Six joints in every folding garden chair turn on this pin, which makes 600,000 a year. In each it passes through plastic walls with 14.3 mm bores that stack up to 45.4 mm from the head's seat to the far face, with about 7 mm free beyond; intermediate walls that would stop a barb have grooves 7.5 mm wide and 1.4 mm deep. The worst joint pulls with 590 N square to the pin, 9 mm from the head, against walls 22 and 43 mm from the head, or briefly presses down with 250 N that acts 24 mm outside the head, and the pin must go in by hand pressure from one side, hold itself and turn dry in rain and sun.

The pull acts 13 mm outside the nearest supporting wall, so it bends the pin with 590 × 13 = 7.7 N·m. A 14 mm shank, cored to about 8 mm for an even wall, has a section modulus of about 240 mm³, which gives 32 MPa. The brief push gives 250 × 46 = 11.5 N·m and 48 MPa. Acetal bears about 65 MPa briefly, slides dry and springs well.

One barb on a spring tongue holds the pin. Its flat shoulder stands 45.6 mm from the head, just beyond the longest stack, and is 1.4 mm high to suit the grooves. A single tongue leaves the rest of the shank a stiff tube. The slits run only 17 mm up from the tip, so they end well short of the wall at 22 mm, where bending is greatest.

The low round head is 21 mm across. The slits are wide enough for a steel blade in a multi-cavity injection mould.

The model, in CadQuery:

```python
"""Pivot pin."""

import math

import cadquery as cq

DRAFT = 1
FAR = 800  # reaches past any piece
PIN_D = 14
PIN_GRIP = 45.6
HEAD_RIM, HEAD_H, PIN_NOSE = 3.5, 2.5, 6
BARB = 1.4
BARB_W = 6.5
SLIT = 1.2
PIVOT_TONGUE = 17  # the slits of a pivot pin end well short of the wall that bends it most


def pin_core(d, length):
    radius, y = 0.29 * d, 0.23 * d
    x = math.sqrt(radius**2 - y**2)
    return (
        cq.Workplane("XY", origin=(0, 0, -length))
        .moveTo(-x, -y)
        .lineTo(x, -y)
        .threePointArc((radius, 0), (x, y))
        .lineTo(-x, y)
        .threePointArc((-radius, 0), (-x, -y))
        .close()
        .extrude(length - 0.5, taper=0.5)
    )


def pin_barb(r, catch, width):
    """A ramp toward -z and a flat shoulder at the depth catch, on the -y side of a pin."""
    side = cq.Workplane("XY", origin=(0, -FAR, 0)).box(width + 1, FAR, FAR, centered=(True, False, True))
    return (
        cq.Workplane("XZ")
        .polyline([(r - 1, -catch), (r - 1, -catch - 5), (r - 0.2, -catch - 5), (r + BARB, -catch - 1), (r + BARB, -catch)])
        .close()
        .revolve(360, (0, 0, 0), (0, 1, 0))
        .intersect(side)
    )


d = PIN_D
catch = PIN_GRIP
length = PIN_GRIP + PIN_NOSE
tongue = PIVOT_TONGUE

r = d / 2
slits = (
    cq.Workplane("ZX", origin=(0, -d, 0))
    .center(-length + tongue / 2 - 1, 0)
    .rarray(1, BARB_W + SLIT, 1, 2)
    .rect(tongue + 2, SLIT + 0.4)
    .extrude(d, taper=DRAFT)
)

# the head is a shallow dome, level at the axis
rim = r + HEAD_RIM
dome_h = HEAD_H - 1
dome_r = (rim**2 + dome_h**2) / (2 * dome_h)
dome_mid = (rim / 2, HEAD_H - dome_r + math.sqrt(dome_r**2 - (rim / 2) ** 2))

pin = (
    cq.Workplane("XZ")
    .moveTo(0, HEAD_H)
    .lineTo(0, -length)
    .lineTo(r - 0.8, -length)
    .lineTo(r, 0.8 - length)
    .lineTo(r, 0)
    .lineTo(rim, 0)
    .lineTo(rim, 1)
    .threePointArc(dome_mid, (0, HEAD_H))
    .close()
    .revolve(360, (0, 0, 0), (0, 1, 0))
    .union(pin_barb(r, catch, BARB_W))
    .cut(slits)
    .cut(pin_core(d, length))
)

result = pin
```
